- Stands still inside the hollow reducer of a robot arm, holds a belt pulley against turning, and lets a 3 mm vacuum hose rise through its middle. The hose twists 63° each way and bends off at the top.
- Heights in mm above the underside of the clamp at its foot:
  - 0 to 7.5: clamp, hole 12 with flats 10 apart.
  - 3.75: an M3 stem enters parallel to the flats, into a hose plug 7 across and 12 long.
  - 8.5 to 64: reducer input and its pulley, bore 13 as far as 11.5 and 14 above, up to 2,000 rpm.
  - 65 to 70: ball bearing 12 × 21 × 5, inner ring 14.9 outside; its turning housing also ends at 70.
  - 69: middle of the belt.
  - 74: underside of the pulley's web, in a 40 recess; six 3.4 holes and two opposite 3 mm dowels share a 32 circle, dowels in line with the stem.
- Peaks: 18 N m, belt pull 419 N.
- 600 a year.

The input pulley's bore of 13 limits the shaft: 11.96 leaves 0.5 of air to a part that spins at 2,000 rpm. A 6 mm bore gives the hose room to twist, and its upper mouth is rounded by 2 where the hose bends.

The bearing sits almost in the belt's plane. Its middle is 1.5 below the belt's, so the peak pull bends the shaft there with only 419 × 1.5 = 630 N mm. Under the 40 flange a collar, 14.5 across and 0.5 high, touches only the inner ring and keeps the flange off the turning housing. The flange is 3.5 thick, with six M3 threads and two dowel holes that fix the pulley's angle.

The flatted foot, bored 7 for the plug, is weakest. Counted as a tube of 10 by 7, it sees 18,000 × 5 / 746 = 121 MPa of shear. That is near the limit of annealed 304, so peak torque has to be tested.

The shaft is turned, then flatted and drilled.

CAD program (OpenSCAD, mm):

```openscad
// Shoulder shaft. Stands still in the hollow reducer and holds the shoulder pulley; the vacuum hose rises through it.
// z = 0 lies 58.5 above the clamp's underside, from which the brief counts its heights.

$fn = 96;
eps = 0.01;

SCREW_CLEAR = 3.4;  // M3
SLIP = 0.04;
GRIP = 0.02;  // the interference of pressed pins
RACE_GRIP = 0.01;  // and of pressed bearing rings
ARM_PIN_D = 3;  // the dowels that keep an arm's line
FINE_EDGE = 0.3;
WAVE_14_FACE = 19;
PLATE_TOP = 580;  // the robot's mounting plate, over the underside of the robot's body
COLUMN_TOP = PLATE_TOP + 179;
TRAY_THICK = 13;
SEAM_Z = COLUMN_TOP + TRAY_THICK;
REDUCER_SEAT = 33.5;
ANCHOR_UNDER = -10.5;
ANCHOR_TOP = -3;
ANCHOR_MIDDLE = (ANCHOR_UNDER + ANCHOR_TOP) / 2;
HOSE_PLUG_D = 7;
HOSE_PLUG_LENGTH = 12;
HOSE_PLUG_PORT = ANCHOR_MIDDLE - ANCHOR_UNDER;
FIRST_Z = PLATE_TOP + 240;
OUTPUT_Z = SEAM_Z + REDUCER_SEAT + WAVE_14_FACE - FIRST_Z;
RING_BOSS = 11.5;

// Shoulder shaft
d = 12;
bore = 6;
mouth = 2;
flats = 10;
flats_length = 8.5;
collar = 14.5;
flange = 40;
low = 12;
high = 15.5;
end = SEAM_Z - FIRST_Z + ANCHOR_UNDER;

// The bolt circle: two dowels on the x axis, and the screws between them
SHOULDER_CIRCLE = 32;
SHOULDER_PINS = [0, 180];
SHOULDER_SCREWS = [45, 90, 135, 225, 270, 315];

module turned() {
    shaft_r = (d - SLIP) / 2;
    seat_r = (d + RACE_GRIP) / 2;
    flange_r = (flange - SLIP) / 2;
    rotate_extrude()
        polygon(concat(
            [
                [HOSE_PLUG_D / 2, end],
                [shaft_r - FINE_EDGE, end],
                [shaft_r, end + FINE_EDGE],
                [shaft_r, OUTPUT_Z - 1],  // leads the bearing onto its seat
                [seat_r, OUTPUT_Z],
                [seat_r, RING_BOSS],
                [collar / 2, RING_BOSS],
                [collar / 2, low],
                [flange_r, low],
                [flange_r, high - FINE_EDGE],
                [flange_r - FINE_EDGE, high]
            ],
            // the rounded mouth of the bore
            [for (k = [0 : 24]) let (a = 90 + 90 * k / 24)
                [bore / 2 + mouth + mouth * cos(a), high - mouth + mouth * sin(a)]],
            [
                [bore / 2, end + HOSE_PLUG_LENGTH],
                [HOSE_PLUG_D / 2, end + HOSE_PLUG_LENGTH]
            ]
        ));
}

module flange_holes(hole_d, angles) {
    for (a = angles)
        rotate([0, 0, a])
            translate([SHOULDER_CIRCLE / 2, 0, low - eps])
                cylinder(d = hole_d, h = high - low + 2 * eps);
}

difference() {
    turned();

    // port for the hose stem
    translate([-d / 2 - eps, 0, end + HOSE_PLUG_PORT])
        rotate([0, 90, 0])
            cylinder(d = SCREW_CLEAR, h = d / 2 + eps);

    flange_holes(3, SHOULDER_SCREWS);  // M3
    flange_holes(ARM_PIN_D - GRIP, SHOULDER_PINS);

    // two flats that face along y
    for (side = [0, 1])
        mirror([0, side, 0])
            translate([-flats, flats / 2, end - eps])
                cube([2 * flats, flats / 2, flats_length + eps]);
}
```
